- Adds pressure behind a copper-alloy contact leaf that alone gives about 44 N; the contact needs about 60 N.
- Datum: midway between two M4 screws, 10 mm apart, on top of the contact leaf's flat foot.
- The contact leaf is 20 mm wide and 1.5 mm thick. It bends up 11 mm ahead of the screws, with a 7 mm inside radius: by 50° when the heel presses it, by 46° when loose. This part lies on the inside of that bend.
- A brass heel presses the far side of the contact leaf, 48 mm up the slope, and moves it about 3 mm.
- At 53 mm up the slope the contact leaf starts to bend toward this part.
- It need not carry current. Outdoors, warm from the contact.
- 20,000 a year.

About 16 N is missing, and this strip only has to push. Stainless spring steel is stiffer than the contact leaf's alloy and does not rust.

A strip 20 mm wide and 1 mm thick, moved about 3 mm at 48 mm from the bend, gives roughly 19 N once the give of its foot is counted. Stress at the bend is 19 × 48 × 6/(20 × 1²) = 274 MPa, low for this steel.

Its inside bend radius is 6 mm, so its outside is 7 mm and nests in the contact leaf. The slope is 50 mm long. That takes it just past the heel's line of contact and ends it short of the other leaf's lip.

The bend is 46°, measured loose after springback, the same as the loose contact leaf's, so that the heel moves both leaves together. Made to 50°, the angle of the pressed contact leaf, the strip would add nothing to that leaf's 44 N, and the contact would stay 16 N short.

Two 4.5 mm holes share the contact leaf's screws, so it needs no fixing of its own. It is pierced, trimmed and bent in a progressive die.

CAD program (build123d, mm):

```python
"""Backing leaf, drawn loose, as it is made.

The origin is 11 mm ahead of the brief's datum, at the contact leaf's bend;
x points ahead and z up from the top of that leaf's foot.
"""

from math import cos, radians, sin, tan
from build123d import *

LEAF_HOLE = 4.5
LEAF_SCREW_PITCH = 10
LOWER_W = 20
LOWER_T = 1.5
LOWER_SLOPE = 46  # loose, after springback; the heel presses both leaves to 50
LOWER_R = 7
LOWER_FOOT = 26
LOWER_SCREW = 11
BACKING_T = 1
BACKING_L = 50


def along(point, length, angle):
    return point[0] + length * cos(radians(angle)), point[1] + length * sin(radians(angle))


BACKING_KNEE = -(LOWER_T + BACKING_T) / 2 * tan(radians(LOWER_SLOPE / 2))
PAIR = [Pos(0, y, 0) for y in (-LEAF_SCREW_PITCH / 2, LEAF_SCREW_PITCH / 2)]


def strip(middle, thickness, radius):
    """The edge view of bent sheet, from its middle line and inside radius."""
    with BuildSketch() as section:
        with BuildLine():
            FilletPolyline(*middle, radius=radius + thickness / 2)
        trace(line_width=thickness)
    return section.sketch


knee = (BACKING_KNEE, BACKING_T / 2)
with BuildPart() as part:
    with BuildSketch(Plane.XZ):
        add(strip([(-LOWER_FOOT, knee[1]), knee, along(knee, BACKING_L, LOWER_SLOPE)], BACKING_T, LOWER_R - BACKING_T))
    extrude(amount=LOWER_W / 2, both=True)
    with Locations((-LOWER_SCREW, 0)), Locations(*PAIR):
        Hole(LEAF_HOLE / 2)

result = part.part
```
